Under each motor of a six-rotor drone, a round pod holds the motor's speed controller. Its open underside, a 92 mm bore, needs a cover that also carries the controller's heat into the propeller's wash. The controller's underside lies 5 mm in from the pod's rim. A soft thermal pad, 18 x 50 mm, 3.5 mm thick when free and rated 5 W/m K, goes between the two, centred 14.5 mm outward of the pod's axis. Four M3 threads lie on an 80 mm circle, at 45° to the arm. Their screws also pass through the controller and four round spacers, 6 mm across and 3 mm long, which stand between it and the cover. A navigation light 20 mm wide fills the outer edge from 38.5 mm outward. Rain and dust reach the cover from outside; 600 are made a year.

Heat decides the material: 6061 sheet spreads it from the pad over the whole disc, where a plastic cover would hold it in. I laser-cut the disc from 2 mm sheet, then tumble and anodise it.

Flush with the rim, 2 mm of cover leaves 3 mm to the controller. That squeezes the 3.5 mm pad by 14% and gives 0.003 / (5 x 0.0009) = 0.67 K/W through it.

The disc is 91.6 mm across, so it drops into the bore with 0.2 mm all round. A notch 23 mm wide, starting 38 mm from the centre, clears the light by 0.5 mm behind and 1.5 mm at each side. Four 3.2 mm holes match the threads and keep 4.2 mm of metal to the edge. Both faces stay flat, so the part needs no milling.

The disc alone wouldn't keep rain and dust out: 0.2 mm stays open round its edge, and 0.5 to 1.5 mm round the light, straight into the controller's room. So once the screws are tight, both gaps are filled with a bead of neutral silicone of the alkoxy kind, pressed in and smoothed over the seam. It gives off neither acid nor oxime, which would attack the controller's copper. To open the pod, the bead is cut with a knife, and a fresh one is laid afterwards.

CAD program (FreeCAD, mm):

```python
"""Pod cover."""

import math
import FreeCAD as App
import Part
from FreeCAD import Vector


def turned(x, y, degrees):
    c, s = math.cos(math.radians(degrees)), math.sin(math.radians(degrees))
    return x * c - y * s, x * s + y * c


def bolt_circle(d, count=4, start=45):
    return [turned(d / 2, 0, start + 360 * k / count) for k in range(count)]


POD_D = 96
POD_WALL = 2
POD_ROOM = POD_D - 2 * POD_WALL
POD_SCREWS = bolt_circle(80)
COVER_T = 2
COVER_D = POD_ROOM - 0.4  # the gaps round the edge and the light are filled with neutral silicone once the screws are tight
COVER_FLAT = 38
BOARD_HOLE = 3.2
LIGHT_W = 20
d = COVER_D
thickness = COVER_T

disc = Part.makeCylinder(d / 2, thickness)

light = Part.makeBox(20, LIGHT_W + 3, thickness + 2, Vector(COVER_FLAT, -(LIGHT_W + 3) / 2, -1))
light = light.makeFillet(1, [e for e in light.Edges if e.BoundBox.ZLength > thickness])

holes = [Part.makeCylinder(BOARD_HOLE / 2, thickness + 2, Vector(x, y, -1)) for x, y in POD_SCREWS]

disc = disc.cut([light] + holes)

result = disc
Part.show(result)
```
